- Job: give a removable body cover something to be screwed to, where the steel plate behind it ends.
- The plates are 8 or 10 mm thick, and the tab stands out from their edge.
- Datum is that edge. In six places the cover's M6 screw sits 52 mm beyond it; in two places, 20 mm beyond it.
- The covers are 3 mm plastic or 1.5 mm sheet steel and lie flat on the tab's outer face. The screws are 12 mm long with a 1.6 mm washer, or 8 mm long without one.
- Load: the cover's weight and the pull of a hand. The covers come off for service, and there is no room behind them to hold a nut.
- 1,600 a year, all alike if possible.

One shape should serve both screw distances. A plate 40 wide with its hole on the centre line does that: welded on by its end, the hole lies 52 mm from the edge; welded on by its long side, it lies 20 mm from it.

It is laser-cut from 6 mm S235, which welds readily to the panels. The hole is tapped M6 in the plate itself, as nobody can reach a nut. Six millimetres give six turns of thread, plenty for a cover.

The tab is 70 long, so 18 mm remain beyond the hole. The two free corners are rounded to R8, and the welded end stays square. There is no bend, so the part is finished once it is cut and tapped.

CAD program (build123d, mm):

```python
"""Cover tab."""

import math
from functools import cache
from build123d import *

TAB_L, TAB_W, TAB_T, TAB_HOLE = 70, 40, 6, 52
CUT = Mode.SUBTRACT


def plan(z=0):
    """Sketch in x, y; extrudes upward."""
    return Plane.XY.offset(z)


def corner(a, b, c, r):
    """Start, middle, end and centre of the arc that rounds the corner b."""
    p, q = (a - b).normalized(), (c - b).normalized()
    half, inward = math.acos(p.dot(q)) / 2, (p + q).normalized()
    centre = b + inward * (r / math.sin(half))
    return b + p * (r / math.tan(half)), centre - inward * r, b + q * (r / math.tan(half)), centre


def outline(*points, mode=Mode.ADD):
    """A closed outline; a third number rounds that corner."""
    spots = [Vector(p[0], p[1]) for p in points]
    turns = [corner(spots[k - 1], spots[k], spots[(k + 1) % len(spots)], p[2])[:3] if p[2:] else (spots[k],) for k, p in enumerate(points)]
    edges = []
    for here, ahead in zip(turns, turns[1:] + turns[:1]):
        if len(here) == 3:
            edges.append(Edge.make_three_point_arc(*here))
        if (ahead[0] - here[-1]).length > 1e-6:
            edges.append(Edge.make_line(here[-1], ahead[0]))
    add(Face(Wire(edges)), mode=mode)


def holes(d, points):
    with Locations(*points):
        Circle(d / 2, mode=CUT)


@cache
def make_cover_tab():
    """Welded on by its end, at the origin, or by its side; its outer face is z = 0"""
    with BuildPart() as tab:
        with BuildSketch(plan(-TAB_T)):
            outline((0, -TAB_W / 2), (TAB_L, -TAB_W / 2, 8), (TAB_L, TAB_W / 2, 8), (0, TAB_W / 2))
            holes(6, [(TAB_HOLE, 0)])
        extrude(amount=TAB_T)
    return tab.part


result = make_cover_tab()
```
